This is the top deck of a washing drone's centre frame. Measured from its centre, it joins four arm roots on the diagonals, each with M4 threads 172 and 193 mm out and 17.5 mm to either side; a foam seal starts 200 mm out. Posts with M3 threads stand under it at (±140, ±40) and (±40, ±140). It carries four dampers, made for 6 mm holes in 2 mm sheet, at (±62, ±32), and two radio units with M3 screws at (±104, ±26). A 120 mm square power board must come out through it, and cables must pass. At full lift each arm pushes inward on it with about 1.7 kN. The shell leaves 165 mm to each side. We need 200 a year.

The plate takes the arms' push in its own plane, so a flat sheet is enough as long as it does not buckle. The dampers call for 2 mm. I laser-cut it from 7075-T6 and anodise it.

Four tabs, 48 mm wide, reach over the arm roots and end 199 mm out, just short of the seals. Across two 4.5 mm holes a tab keeps 39 x 2 = 78 mm², so 1.7 kN gives 22 MPa. Round the windows the stress is higher, which a load test must cover. Buckling leaves less to spare: beside each 110 mm window, strips 14 and 20 mm wide share 1.7 kN x cos 45° = 1.2 kN, and with hinged ends they would buckle at 0.55 + 0.78 = 1.3 kN. The sheet round them and the posts hold them better than hinges, but the load test, with the plate screwed to roots and posts, must also show that they stay flat.

The middle is open: a hatch of 108 x 184 mm lets the power board out when it is tilted. It leaves 5 mm of metal beside each damper hole. Four windows of 56 x 44 and two of 110 x 24 save weight and pass the harness. All have round corners.

Two millimetres hold too few turns of an M3 thread for units that are taken off in service, so their holes are 5 mm, for blind rivet nuts.

CAD program (CadQuery, mm):

```python
"""Upper plate."""

import math
import cadquery as cq

ARM_ANGLES = (45, 135, 225, 315)
CLEAR = {3: 3.4, 4: 4.5, 6: 6.6}
PLATE_T = 2
UPPER_HALF, UPPER_CORNER, UPPER_TAB = 150, 185, 199
SPACER_AT = [(s * a, t * b) for a, b in ((140, 40), (40, 140)) for s in (1, -1) for t in (1, -1)]
HINGE_X = 234
BARREL_D = 46
ROOT_SCREWS = [(x, y) for x in (-62, -41) for y in (-17.5, 17.5)]
DAMPER_AT = [(x, y) for x in (-62, 62) for y in (-32, 32)]
DAMPER_NECK = 6
UNIT_X = 104
UNIT_SCREW_Y = 26
RIVET_NUT_HOLE = 5
HATCH = (108, 184)  # the power board comes out through the upper plate


def mirrored(corners):
    """The corners on one side of the y axis, followed by their images."""
    return [*corners, *[(-x, y) for x, y in reversed(corners)]]


def octagon(half_x, half_y, corner, radius):
    cut = corner * math.sqrt(2)
    corners = mirrored([(cut - half_y, -half_y), (half_x, half_x - cut), (half_x, cut - half_x), (cut - half_y, half_y)])
    return cq.Workplane("XY").polyline(corners).close().extrude(PLATE_T).edges("|Z").fillet(radius)


def rounded_rect(width, height, radius):
    return cq.Workplane("XY").rect(width, height).extrude(PLATE_T).edges("|Z").fillet(radius)


def on_arms(points):
    """Points given along an arm from its joint face, on all four arms."""
    placed = []
    for angle in ARM_ANGLES:
        c, s = math.cos(math.radians(angle)), math.sin(math.radians(angle))
        placed += [((HINGE_X + x) * c - y * s, (HINGE_X + x) * s + y * c) for x, y in points]
    return placed


UNIT_SCREWS = [(s * UNIT_X, y) for s in (1, -1) for y in (-UNIT_SCREW_Y, UNIT_SCREW_Y)]

plate = octagon(UPPER_HALF, UPPER_HALF, UPPER_CORNER, 10)
tab = rounded_rect(50, BARREL_D + 2, 4).translate((UPPER_TAB - 25, 0, 0))
for angle in ARM_ANGLES:
    plate = plate.union(tab.rotate((0, 0, 0), (0, 0, 1), angle))

plate = (
    plate.faces(">Z").workplane(origin=(0, 0, 0))
    .pushPoints(on_arms(ROOT_SCREWS)).hole(CLEAR[4])
    .pushPoints(DAMPER_AT).hole(DAMPER_NECK)
    .pushPoints(SPACER_AT).hole(CLEAR[3])
    .pushPoints(UNIT_SCREWS).hole(RIVET_NUT_HOLE)
)

plate = plate.cut(rounded_rect(*HATCH, 12))
for x in (-95, 95):  # lightening windows, which also pass the harness
    for y in (-75, 75):
        plate = plate.cut(rounded_rect(56, 44, 12).translate((x, y, 0)))
for y in (-118, 118):
    plate = plate.cut(rounded_rect(110, 24, 10).translate((0, y, 0)))

result = plate
```
